Under each levelling stem of a rack goes a pad that spreads up to 2.6 kN over a floor finish that takes 10 MPa. The stem's shoulder, a hexagon 13 mm across flats, rests on the pad 7 mm above the floor. An 8 mm spigot passes through the pad and is riveted beneath it; the formed head is 11 mm wide, and its underside is 4 mm below the shoulder. The stem's axis is 28 mm from the rack's side, and the pad mustn't project beyond that side, where the next rack may stand. Dry room; 8,000 a year.

A flat disc would leave no room for the rivet head, so the pad is a shallow cone: a raised flat in the middle for the stem and a flat rim on the floor. The formed head then stays 3 mm clear of the floor.

The outside diameter is 50 mm, which keeps the rim 3 mm inside the rack's side. After the bend, the rim's flat runs from about 22 to 25 mm radius, some 410 mm², so the worst load presses at 2,600 / 410 = 6.3 MPa.

I use 2.5 mm DC01, a soft drawing steel, with 5 mm inside radii so that the cone presses without tearing. The 8.2 mm hole is in the flat middle, where pressing doesn't pull it out of shape. Blanking and pressing suit the quantity, and zinc plating protects the rim where it rubs on the floor.

CAD program (OpenSCAD, mm):

```openscad
// Foot pad.

$fn = 96;

PAD_D = 50;
PAD_T = 2.5;
PAD_H = 7;
PAD_R = 5;
PAD_CONE = [10, 21]; // radii at its top and bottom
PAD_HOLE = 8.2;

slope = atan2(PAD_H - PAD_T, PAD_CONE[1] - PAD_CONE[0]);
setback = (PAD_R + PAD_T / 2) * tan(slope / 2);
outer = PAD_R + PAD_T; // outside radius of the bends

// centres of the upper and lower bends
x1 = PAD_CONE[0] - setback;
z1 = PAD_H - outer;
x2 = PAD_CONE[1] + setback;
z2 = outer;

// Arc about [x, z], its angles clockwise from straight up
function bend(x, z, r, from, to, steps = 8) = [
    for (i = [0 : steps])
        let (a = from + (to - from) * i / steps)
            [x + r * sin(a), z + r * cos(a)]
];

// Section of a bent sheet, turned about the Z axis
module pad() {
    rotate_extrude()
        polygon(concat(
            [[PAD_HOLE / 2, PAD_H]],
            bend(x1, z1, outer, 0, slope),
            bend(x2, z2, PAD_R, 180 + slope, 180),
            [[PAD_D / 2, PAD_T], [PAD_D / 2, 0]],
            bend(x2, z2, outer, 180, 180 + slope),
            bend(x1, z1, PAD_R, slope, 0),
            [[PAD_HOLE / 2, PAD_H - PAD_T]]
        ));
}

pad();
```
